A shopping trolley's basket has a swinging rear gate of welded wire, about 1 kg in all. This job is the upright at each edge of that gate, which also hangs it.

Datum is the axis of the hinge, a fixed 8 mm steel rod. It belongs to a closed frame, so nothing can be threaded onto it from an end. The gate's cross rods are welded to the front of the upright: a 7 mm rod 29 mm down, and 5 mm rods at 146, 296 and 325 mm. The gate's 4 mm wires, between the two uprights, are welded to the same side of these rods, with their middles in line with the hinge axis. The frame's 8 mm sill lies 331 mm down, behind the gate.

When trolleys are nested, the next one lifts the gate forward by 66°, and the upright's lower end then drags along that trolley's rim. When it is pulled out again, the end must ride over plastic corner pieces without catching. Outdoor use. Two per trolley, 100,000 a year.

Hanging and sliding can both be done by one bent wire, so there is no separate hinge part. I use 5 mm S355 wire, zinc plated.

The top is an eye with a 7 mm centre radius, which gives a 9 mm bore on the 8 mm rod. Since the rod has no free end, the eye is first bent as an open hook, hung on the rod, and then closed to 270°. The gap left is under 7 mm, so it cannot come off the rod. A reverse bend below the eye brings the straight back under the hinge axis, with its middle only 0.5 mm behind it.

The lower end turns forward by 35° over 10 mm. When the gate is lifted, this works as a skid: it meets the next trolley's rim and corner pieces with a bend and not with a cut end. All bends there have a 7 mm radius, and the ends are chamfered.

The model, in FreeCAD:

```python
"""Gate side. The origin is on the hinge's axis; x runs down and y forward."""

from math import atan2, cos, degrees, radians, sin, sqrt, tan

import FreeCAD as App
import Part
from FreeCAD import Vector

END_CHAMFER = 0.5
GATE_D = 4
ROD_D = 5
EYE_R = 7
EYE_WRAP = 270
SKID_AT, SKID_LONG, SKID_ANGLE = 327.5, 10, 35  # the wires' ends turn up, to ride over the next trolley's bumpers and rim


def slope(angle):
    return tan(radians(angle))


def polar(length, angle):
    return Vector(length * cos(radians(angle)), length * sin(radians(angle)), 0)


def trace(corners):
    """Straights and tangent arcs through corners (x, y, radius)."""
    points = [Vector(x, y, 0) for x, y, _ in corners]
    edges, end = [], points[0]
    for last, p, following, (_, _, r) in zip(points, points[1:], points[2:], corners[1:]):
        before, after = (p - last).normalize(), (following - p).normalize()
        half = before.getAngle(after) / 2
        reach = r * tan(half)
        a, b = p - before * reach, p + after * reach
        middle = p + (after - before).normalize() * (r / cos(half) - r)
        if (a - end).Length > 1e-5:
            edges.append(Part.LineSegment(end, a).toShape())
        edges.append(Part.Arc(a, middle, b).toShape())
        end = b
    edges.append(Part.LineSegment(end, points[-1]).toShape())
    return edges


SIDE_BACK = (ROD_D - GATE_D) / 2  # wires and side wires lie flush behind the rods
SKID = polar(SKID_LONG, SKID_ANGLE)


def gate_side_path():
    """A skid, a straight, a neck, and an eye round the hinge rod in three equal turns."""
    rise = EYE_R + SIDE_BACK
    neck = degrees(atan2(sqrt(4 * EYE_R**2 - rise**2), rise))
    first = Vector(sqrt(4 * EYE_R**2 - rise**2) - EYE_R * slope(neck / 2), -SIDE_BACK, 0)
    turn = polar(EYE_R / cos(radians(EYE_WRAP / 6)), 90 - neck + EYE_WRAP / 6)
    # the second and third turns are one arc
    a, middle, b = [polar(EYE_R, 90 - neck + EYE_WRAP * k / 3) for k in (1, 2, 3)]
    tail = b + polar(1, 180 - neck + EYE_WRAP)
    edges = trace([
        (SKID_AT + SKID.x, SKID.y - SIDE_BACK, 0),
        (SKID_AT, -SIDE_BACK, EYE_R),
        (first.x, first.y, EYE_R),
        (turn.x, turn.y, EYE_R),
        (a.x, a.y, 0),
    ])
    edges.append(Part.Arc(a, middle, b).toShape())
    edges.append(Part.LineSegment(b, tail).toShape())
    return Part.Wire(edges)


ahead = Vector(SKID_AT, -SIDE_BACK, 0)
start = ahead + SKID

profile = Part.makeCircle(ROD_D / 2)
profile.Placement = App.Placement(
    start, App.Rotation(Vector(0, 0, 1), Vector(0, 0, 0), ahead - start, "ZXY")
)
wire = gate_side_path().makePipeShell([Part.Wire([profile])], True, False, 0)
ends = [face for face in wire.Faces if isinstance(face.Surface, Part.Plane)]
wire = wire.makeChamfer(END_CHAMFER, [edge for face in ends for edge in face.Edges])

result = wire
Part.show(result)
```
